This mast holds the servo that tilts a drone's antennas. Datum: the tilt axis, x across, y rearward, z up; millimetres.

It stands on a lid at z = -44, with M3 screws at x = ±19.5. The servo, 30 high and 12 wide, stands on end from x = -12.2 to 13, its top at z = 6.5, with a 9 mm output boss toward +x. It enters from -x; a cover closes that side from x = -13, 2 mm thick at its screws at y = ±4, z = -28, and 3.6 mm thick above z = -21. The lead's plug, 3.4 x 8.6 with clearance, must get out.

The servo's horn turns beyond x = 16.3. An M3 screw in it, 12 behind the axis when level, reaches back to x = 12.3. Stop that screw at 35° antenna-up and 25° down, against the servo's full 1 N m. Behind the mast, plugs fill the space up to x = 12.1; the receiver under them reaches x = 13.5 and z = -14. Outdoors, 200 a year.

The stop sets the design: 1 N m at 12 mm is 83 N on the tip of an M3 screw. I give it a closed slot in a wing behind the mast. The wing is 2.6 mm thick, from x = 12.9 to 15.5, so it clears the plugs by 0.8 mm and the horn by as much. It ends 1.9 mm above the receiver. Bearing pressure is 83 / (3 x 2.6) = 11 MPa, with 3.7 mm of plastic round the slot.

It is printed solid in PETG with the servo's pocket facing up. The layers then run along the mast and round the slot, so neither load pulls them apart. Printed slot ends would vary, so both are drilled in a jig that locates in the pocket.

The pocket is 12.3 mm wide between walls of 1.65 mm. Openings through the wall on the output side and through the neck let the plug out. The foot is 48 mm long and 4 mm thick, to reach both lid screws.

CAD program (build123d, mm):

```python
"""Servo holder. About the tilt axis. The servo slides in from -x; its lead and plug pass through the neck. The wing stops the servo's horn."""

import math
from build123d import *

TUBE = 20
ARM_Z = 128
PRINTED_M3 = 3.4
PILOT = 1.85
PLATE_T = 2.5
ROOF = ARM_Z + TUBE / 2
TOP = ROOF + PLATE_T
PLUG_WAY = (3.4, 8.6)  # lets a servo's 3-way plug through
PED_H = 23.5
SHOE_H = 15
SHOE_Z = TOP + PED_H
RELAY_Z = SHOE_Z + SHOE_H
RELAY_W = 49
RELAY_H = 29
LID_T = 2
LID_HOLES = [(x, y) for y in (-8, 60) for x in (-19.5, 19.5)]
LID_Z = RELAY_Z + RELAY_H
MAST_Z = LID_Z + LID_T
TILT_Z = 254
STOP_UP, STOP_DOWN = 35, 25  # degrees of tilt, antenna up and antenna down
STOP_T = 2.6
MAST_X, MAST_T, MAST_TOP, MAST_NECK, MAST_FOOT, COVER_X, COVER_FROM, COVER_SCREW = (-13, 15.5), 15.6, 9.5, -34, 4, (-16.6, -15), -32, -28
MAST_SEAM = -27.5
SERVO_L = 30
SERVO_W = 12
SERVO_X = (-12.2, 13)
SERVO_AXIS = 6.5
CRANK_R = 12
CRANK_SCREW, CRANK_PLAY, CRANK_RIM = 3, 0.6, 5.5  # the tip of the M3 screw in the servo's horn runs in a closed slot of the holder, whose ends take the servo's stall torque
BASE = (Align.CENTER, Align.CENTER, Align.MIN)
CUT = Mode.SUBTRACT
X = Vector(1, 0, 0)
Z = Vector(0, 0, 1)


def span(size, middle=0):
    return middle - size / 2, middle + size / 2


def facing(at, way):
    """A place whose z axis points that way."""
    return Plane(origin=at, z_dir=way).location


def block(xs, ys, zs, mode=Mode.ADD):
    """Feature: a block between two values on each axis."""
    with Locations((min(xs), min(ys), min(zs))):
        Box(*(abs(b - a) for a, b in (xs, ys, zs)), align=Align.MIN, mode=mode)


def boss(at, way, d, length, mode=Mode.ADD):
    """Feature: a round boss."""
    with Locations(facing(at, way)):
        Cylinder(d / 2, length, align=BASE, mode=mode)


def bore(at, way, d, depth):
    """Feature: a flat-bottomed hole."""
    boss(at, way, d, depth, CUT)


def outline(plane, points, radius=0):
    """Sketch: a closed polygon with rounded corners."""
    area = sum(a[0] * b[1] - a[1] * b[0] for a, b in zip(points, points[1:] + points[:1]))
    with BuildSketch(plane) as sketch:
        Polygon(*(points if area > 0 else points[::-1]), align=None)
        if radius:
            fillet(sketch.vertices(), radius)
    return sketch.sketch


def panel(plane, us, vs, radius):
    """Sketch: a rounded rectangle between two values on each axis of the plane."""
    return outline(plane, [(us[0], vs[0]), (us[1], vs[0]), (us[1], vs[1]), (us[0], vs[1])], radius)


def around(d, count, start=0):
    return [(d / 2 * math.cos(math.radians(start + 360 * k / count)), d / 2 * math.sin(math.radians(start + 360 * k / count))) for k in range(count)]


def stop_ends(radius, play):
    """y and z of both ends of a stop slot, for a pin at this radius."""
    lost = math.degrees(play / 2 / radius)
    return [around(2 * radius, 1, angle)[0] for angle in (lost - STOP_UP, STOP_DOWN - lost)]


def stop_wing(x, radius, pin, play, rim):
    """Sketch: a wing behind the mast, with the slot whose ends stop the tilt"""
    low, high = stop_ends(radius, play)
    with BuildSketch(Plane.YZ.offset(x)) as sketch:
        with BuildLine():
            way_of_pin = ThreePointArc(low, (radius, 0), high)
        SlotArc(way_of_pin, 2 * rim)
        Polygon((0, low[1] - rim), (low[0], low[1] - rim), (radius, 0), (high[0], MAST_TOP), (0, MAST_TOP), align=None)
        SlotArc(way_of_pin, pin + play, mode=CUT)
    return sketch.sketch


foot = MAST_Z - TILT_Z
with BuildPart() as holder:
    extrude(panel(Plane.YZ.offset(COVER_X[1]), span(MAST_T), (MAST_NECK, MAST_TOP), 1.2), MAST_X[1] - COVER_X[1])
    extrude(stop_wing(MAST_X[1], CRANK_R, CRANK_SCREW, CRANK_PLAY, CRANK_RIM), -STOP_T)
    block((COVER_X[1], MAST_X[0]), span(MAST_T), (COVER_FROM - 0.2, MAST_TOP), CUT)
    seam = [(-MAST_T / 2, MAST_SEAM - 0.5), (0.5 - MAST_T / 2, MAST_SEAM), (-MAST_T / 2, MAST_SEAM + 0.5)]
    extrude(outline(Plane.YZ.offset(MAST_X[0]), seam), MAST_X[1] - MAST_X[0], mode=CUT)
    block(span(27), span(MAST_T - 2), (foot, MAST_NECK))
    extrude(panel(Plane.XY.offset(foot), span(RELAY_W - 1), span(MAST_T - 2), 3), MAST_FOOT)
    block((MAST_X[0], SERVO_X[1]), span(SERVO_W + 0.3), (SERVO_AXIS - SERVO_L - 0.15, SERVO_AXIS + 0.15), CUT)
    bore((0, 0, 0), X, 9.4, MAST_X[1])
    block((0, MAST_X[1]), span(PLUG_WAY[0]), span(PLUG_WAY[1], -17), CUT)
    block(span(RELAY_W), span(PLUG_WAY[1]), span(PLUG_WAY[0], MAST_NECK - 1.2), CUT)
    for y in span(8):
        bore((MAST_X[0], y, COVER_SCREW), X, PILOT, 6)
    for x, _ in LID_HOLES[:2]:
        bore((x, 0, foot), Z, PRINTED_M3, MAST_FOOT)

result = holder.part
```
